At a robot's elbow this lever passes the levelling motion from a lower rod to an upper one. The datum is the elbow axis in the arm's mid-plane: x forward, z up, y left.

- It turns on a fixed shaft with two tapered bearings 65 × 100 × 23 mm, their inner rings held between y = 198 and 312. The shaft's flange ends at y = 181.
- Lower rod's pin: x = −305, z = 147. The rod's eye, 60 mm wide, begins 4 mm outside y = 385.
- Upper rod's pin: x = 435, z = 349. Its eye begins 4 mm inside y = 226.
- Both pins are pressed into 45 mm bores and need 60 mm of length.
- Static rod forces from the load: 7.0 kN rear, 3.9 kN front, in turning directions.
- The bearings run in grease, in a dusty hall.
- A cap 148 mm across closes the hub's outer end, held by six M6 screws on a 126 mm circle. A shaft seal 80 × 100 × 10 mm sits in the inner end, before the bearing.
- 600 a year.

The rods run in planes more than 200 mm apart, so this lever is loaded sideways as well as in its plane. The rear rod's 7.0 kN acts 164 mm from the middle of the bearings. Over their 111 mm between load centres that makes a couple of about 10 kN. The hub is therefore 136 mm long, and its bearings go in from both ends against inner shoulders, back to back.

The front half is a flat plate, 52 mm deep at its rim and 22 mm in its pocketed web. The rear arm is cranked outward to reach its pin's plane. Each pin has a boss 60 mm long and 100 mm across.

This offset form suits a sand casting in ductile iron. It is moulded flat, with round cores for the bores and a split core round the cranked arm. Hub and pin seats are machined from both sides. A 36 mm hole in the plate serves for lifting.

CAD program (build123d, mm):

```python
"""Triangle."""

import math
from collections import namedtuple
from functools import cache
from build123d import *

SHOULDER_X, SHOULDER_Z = 270, 880
REAR_PIN = (-305, 147)  # lower levelling rod from shoulder and elbow
FRONT_PIN = (435, 349)  # upper levelling rod from elbow and wrist pivot
LOWER_ROD_Y = 419
UPPER_ROD_Y = 192
DRAFT = 1.5
LEAD_IN = 1
EDGE_BREAK = 0.8
HOUSING_FIT = 0.045  # a P7 bore lies this much under the outer ring that is pressed into it
PITCH = {3: 0.5, 4: 0.7, 5: 0.8, 6: 1, 8: 1.25, 10: 1.5, 12: 1.75, 16: 2, 20: 2.5}


def polar(radius, angle):
    return (radius * math.cos(math.radians(angle)), radius * math.sin(math.radians(angle)))


def ring(diameter, count, start=0):
    return tuple(polar(diameter / 2, start + 360 * k / count) for k in range(count))


TRIANGLE_Y, TRIANGLE_HUB_Y, TRIANGLE_HOLE = (230, 282), (184, 320), (64, 180, 36)
TRIANGLE_OUTLINE = ((456, 318), (420, 390), (-135, 226, 30), (-125, 60, 30), (-60, -40), (40, -50))
TRIANGLE_WEB = ((385, 345, 8), (-62, 214, 18), (-52, 118, 18), (72, 105, 60), (106, 68, 12))
TRIANGLE_ARM_ROWS = ((-305, 331, 380, 102, 192, 12), (-250, 329, 378, 86, 202, 14), (-150, 252, 310, 58, 216, 14), (-85, 236, 277, 36, 226, 12))
BIG_BEARING = (65, 100, 23)
CIRCLIP, CIRCLIP_GROOVE = (87, 103.5, 3), 3.15  # DIN 472 100 x 3
HUB_SEAT = 31
HUB_BACK_SEAT = 37
SEAT_SHOULDER = 88
RING_LEAD_ANGLE = 20
EYE_R = 50
EYE_WIDTH = 60
EYE_GAP = 4
HOST_WIDTH = 60
PIN_SHANK = 45
HUB_CAP_SCREWS = ring(126, 6)


def outline(points):
    """A face through (x, y) corners; a third number rounds that corner."""
    spots, turns = [Vector(p[0], p[1]) for p in points], []
    for k, (point, spot) in enumerate(zip(points, spots)):
        if len(point) < 3 or not point[2]:
            turns.append((spot,))
            continue
        back, on = (spots[k - 1] - spot).normalized(), (spots[(k + 1) % len(spots)] - spot).normalized()
        half = math.acos(back.dot(on)) / 2
        leg, rise = point[2] / math.tan(half), point[2] / math.sin(half) - point[2]
        turns.append((spot + back * leg, spot + (back + on).normalized() * rise, spot + on * leg))
    edges = []
    for turn, following in zip(turns, turns[1:] + turns[:1]):
        if len(turn) == 3:
            edges.append(Edge.make_three_point_arc(*turn))
        edges.append(Edge.make_line(turn[-1], following[0]))
    face = Face(Wire(edges))
    return face if face.normal_at().Z > 0 else -face


def facing(x, y, z, way):
    """The plane through a point that looks along way."""
    return Plane((x, y, z), x_dir=(0, 1, 0) if abs(way[0]) == 1 else (1, 0, 0), z_dir=way)


LEFT = (0, 1, 0)
RIGHT = (0, -1, 0)


def turned(profile, plane=Plane.XY):
    """A solid of revolution from (radius, height) corners, about the plane's normal."""
    with BuildPart() as part:
        with BuildSketch(Plane.XZ):
            add(outline(profile))
        revolve(axis=Axis.Z)
    return part.part if plane == Plane.XY else plane * part.part


def tube(bore, outside, z0, z1):
    return turned(((bore / 2, z0), (outside / 2, z0), (outside / 2, z1), (bore / 2, z1)))


def plate(points, y0, y1, edge=0, draft=0):
    """An (x, z) outline from y0 to y1, with rounded edges and draft from its middle."""
    with BuildPart() as part:
        with BuildSketch(Plane.XZ.offset(-(y0 + y1) / 2)):
            add(outline(points))
        extrude(amount=(y1 - y0) / 2, both=True, taper=draft)
        if edge:
            rims = part.edges().group_by(Axis.Y)
            fillet(rims[0] + rims[-1], edge)
    return part.part


def boss(x, z, radius, y0, y1, edge=0, parting=None):
    """A round boss along y, of that radius at both ends, with draft from the parting."""
    middle = (y0 + y1) / 2 if parting is None else parting
    belly = radius + math.tan(math.radians(DRAFT)) * max(y1 - middle, middle - y0)
    return turned(((0, y0), (radius, y0, edge), (belly, middle), (radius, y1, edge), (0, y1)), facing(x, 0, z, LEFT))


def raised(plane, width, height, radius, depth, taper=4, edge=0):
    """A cast pad whose top lies in the plane."""
    with BuildPart() as part:
        with BuildSketch(plane.offset(-depth)):
            grow = depth * math.tan(math.radians(taper))
            RectangleRounded(width + 2 * grow, height + 2 * grow, radius + grow)
        extrude(amount=depth, taper=taper)
        if edge:
            fillet(part.faces().sort_by(Axis(plane.origin, plane.z_dir))[-1].edges(), edge)
    return part.part


def even(rows, count):
    """Rows at even steps, on curves that pass through the given ones without overshoot."""
    rates = [[(v - u) / (b[0] - a[0]) for u, v in zip(a, b)] for a, b in zip(rows, rows[1:])]
    slopes = [rates[0], *([2 * p * q / (p + q) if p * q > 0 else 0 for p, q in zip(a, b)] for a, b in zip(rates, rates[1:])), rates[-1]]
    out = []
    for i in range(count):
        s = rows[0][0] + (rows[-1][0] - rows[0][0]) * i / (count - 1)
        k = max(j for j in range(len(rows) - 1) if rows[j][0] <= s)
        h = rows[k + 1][0] - rows[k][0]
        t = (s - rows[k][0]) / h
        weights = ((1 + 2 * t) * (1 - t) ** 2, t * t * (3 - 2 * t), t * (1 - t) ** 2 * h, t * t * (t - 1) * h)
        out.append([sum(w * v for w, v in zip(weights, values)) for values in zip(rows[k], rows[k + 1], slopes[k], slopes[k + 1])])
    return out


def section(u0, u1, v0, v1, radius, parting=None):
    """A rounded rectangle; parting "u" or "v" gives it draft away from the middle of that span."""
    u, v, lean = (u0 + u1) / 2, (v0 + v1) / 2, math.tan(math.radians(DRAFT)) / 2
    if parting == "v":
        d, crown = lean * (v1 - v0), 2 * (v1 - v0)
        return outline(((u0 + d, v0, radius), (u1 - d, v0, radius), (u1, v, crown), (u1 - d, v1, radius), (u0 + d, v1, radius), (u0, v, crown)))
    if parting == "u":
        d, crown = lean * (u1 - u0), 2 * (u1 - u0)
        return outline(((u0, v0 + d, radius), (u, v0, crown), (u1, v0 + d, radius), (u1, v1 - d, radius), (u, v1, crown), (u0, v1 - d, radius)))
    return outline(((u0, v0, radius), (u1, v0, radius), (u1, v1, radius), (u0, v1, radius)))


def beam(rows, plane, count, wall=0, parting=None):
    """A smooth loft along the plane's normal through rounded sections; with wall, the room inside it."""
    with BuildPart() as part:
        for along, u0, u1, v0, v1, radius in even(rows, count):
            with BuildSketch(plane.offset(along)):
                add(section(u0 + wall, u1 - wall, v0 + wall, v1 - wall, max(radius - wall, 8), parting))
        loft()
    return part.part


Holes = namedtuple("Holes", "points d depth thread sink sunk reamed below lead chamfer", defaults=(0, 0, 0, False, 0, 0, 0))
Pad = namedtuple("Pad", "plane size bores core holes spigot undercuts window rim", defaults=(0, (), None, (), None, (), None, None))


def broken(pad, radius=0):
    """The pad with a chamfer round its milled face; radius: of a rectangle's corners."""
    return pad._replace(rim=(*pad.size, radius) if radius else (pad.size, pad.size, pad.size / 2))


def tapped(points, size, depth, below=0, pitch=None):
    return Holes(points, size, depth, thread=pitch or PITCH[size], below=below)


def hole_steps(holes):
    """(diameter, depth) from the mouth inward; a tap's drill goes three pitches deeper."""
    steps = [(holes.sink, holes.sunk)] * bool(holes.sunk) + [(holes.d, holes.depth)] * bool(holes.d)
    return steps + [(round(holes.d - holes.thread, 1), holes.depth + 3 * holes.thread)] * bool(holes.thread)


def stepped(steps, lead_in=0, above=0):
    """The room of a stepped hole under z = 0."""
    profile, top = [(0, above)], above
    for diameter, depth in steps:
        profile += [(diameter / 2, top), (diameter / 2, -depth)]
        top = -depth
    if lead_in:
        profile[1:2] = [(steps[0][0] / 2 + lead_in, 0), (steps[0][0] / 2, -lead_in)]
    return turned(profile + [(0, top)])


def hole_room(holes):
    room, radius = stepped(hole_steps(holes), holes.chamfer), holes.d / 2
    if holes.lead:
        room += turned(((0, 0), (radius + holes.lead * math.tan(math.radians(RING_LEAD_ANGLE)), 0), (radius, -holes.lead), (0, -holes.lead)))
    return room


def rim_chamfer(width, height, radius):
    """What a chamfer takes from the rim of a face at z = 0."""
    if width == 2 * radius:
        return turned(((radius - 2 * EDGE_BREAK, EDGE_BREAK), (radius + EDGE_BREAK, -2 * EDGE_BREAK), (radius + 4 * EDGE_BREAK, EDGE_BREAK)))
    with BuildPart() as part:
        for grow, taper, mode in ((EDGE_BREAK + 0.1, -45, Mode.ADD), (EDGE_BREAK, 45, Mode.SUBTRACT)):
            with BuildSketch(Plane.XY.offset(-2 * EDGE_BREAK)):
                RectangleRounded(width + 2 * grow, height + 2 * grow, radius + grow)
            extrude(amount=3 * EDGE_BREAK, taper=taper, mode=mode)
    return part.part


def machined(blank, pads):
    """The blank with the bores, holes and chamfers of its pads."""
    bores = [pad.plane * stepped(pad.bores + ((pad.core,) if pad.core else ()), LEAD_IN) for pad in pads.values() if pad.bores]
    bores += [pad.plane * tube(0, diameter, -bottom, -top) for pad in pads.values() for diameter, top, bottom in pad.undercuts]
    bores += [pad.plane * rim_chamfer(*pad.rim) for pad in pads.values() if pad.rim]
    patterns = [(pad.plane.offset(-holes.below), holes.points, hole_room(holes)) for pad in pads.values() for holes in pad.holes]
    with BuildPart() as part:
        add(blank)
        if bores:
            add(bores, mode=Mode.SUBTRACT)
        if patterns:
            add([plane.location * Pos(*point) * hole for plane, points, hole in patterns for point in points], mode=Mode.SUBTRACT)
    return part.part


def bearing_pad(plane, size, seat, width=0):
    """The seat of a bearing of 100 mm, with room for grease behind it; with the bearing's width, a circlip's groove before it."""
    groove = ((CIRCLIP[1], seat - width - CIRCLIP_GROOVE, seat - width),) if width else ()
    return Pad(plane, size, ((BIG_BEARING[1] - HOUSING_FIT, seat),), (SEAT_SHOULDER, seat + 4), undercuts=groove)


def host_pads(x, y, z, way):
    """The two faces of the boss that a link pin is pressed into."""
    back = tuple(-v for v in way)
    return [broken(Pad(facing(x, y, z, way), 2 * EYE_R, ((PIN_SHANK, HOST_WIDTH + 1),))), broken(Pad(facing(x, y - HOST_WIDTH * way[1], z, back), 2 * EYE_R))]


PILLAR = (SHOULDER_X + REAR_PIN[0], LOWER_ROD_Y - EYE_WIDTH / 2 - EYE_GAP, SHOULDER_Z + REAR_PIN[1])
TRIANGLE_TIP_Y = UPPER_ROD_Y + EYE_WIDTH / 2 + EYE_GAP
ARM_POCKET = Plane(Pos(-184, 322, 140) * Rot(0, 0, -36) * facing(0, 0, 0, LEFT).location)  # its floor, in the rear arm's outer face
TRIANGLE_PADS = {
    "hub": broken(Pad(facing(0, TRIANGLE_HUB_Y[1], 0, LEFT), 152, ((BIG_BEARING[1] - HOUSING_FIT, HUB_SEAT),), (SEAT_SHOULDER, TRIANGLE_HUB_Y[1] - TRIANGLE_HUB_Y[0] - HUB_BACK_SEAT), (tapped(HUB_CAP_SCREWS, 6, 15),))),
    "hub back": bearing_pad(facing(0, TRIANGLE_HUB_Y[0], 0, RIGHT), 168, HUB_BACK_SEAT),
    **dict(zip(("rear pin", "rear cover"), host_pads(REAR_PIN[0], PILLAR[1], REAR_PIN[1], LEFT))),
    **dict(zip(("front pin", "front cover"), host_pads(FRONT_PIN[0], TRIANGLE_TIP_Y, FRONT_PIN[1], RIGHT))),
}


@cache
def triangle_casting():
    (y0, y1), (x, z, d) = TRIANGLE_Y, TRIANGLE_HOLE
    middle = (y0 + y1) / 2
    with BuildPart() as part:
        add(plate(TRIANGLE_OUTLINE, y0, y1, 8, DRAFT))
        for y in TRIANGLE_Y:
            add(plate(TRIANGLE_WEB, y - 15, y + 15, 5, 6), mode=Mode.SUBTRACT)
        add(beam(TRIANGLE_ARM_ROWS, Plane.YZ, 9, parting="u"))
        add(raised(ARM_POCKET, 110, 44, 14, 40, 12).mirror(ARM_POCKET), mode=Mode.SUBTRACT)
        add(turned(((0, TRIANGLE_HUB_Y[0]), (84, TRIANGLE_HUB_Y[0], 5), (88, middle), (86, y1 + 6, 8), (77, y1 + 12, 5), (76, TRIANGLE_HUB_Y[1]), (0, TRIANGLE_HUB_Y[1])), facing(0, 0, 0, LEFT)))
        add(boss(*REAR_PIN, EYE_R, PILLAR[1] - HOST_WIDTH, PILLAR[1]))
        add(boss(*FRONT_PIN, EYE_R, TRIANGLE_TIP_Y, TRIANGLE_TIP_Y + HOST_WIDTH))
        add(turned(((0, y0), (d / 2 + 4, y0), (d / 2, middle), (d / 2 + 4, y1), (0, y1)), facing(x, 0, z, LEFT)), mode=Mode.SUBTRACT)  # lifting eye
    return part.part


@cache
def make_triangle():
    return machined(triangle_casting(), TRIANGLE_PADS)


result = make_triangle()
```
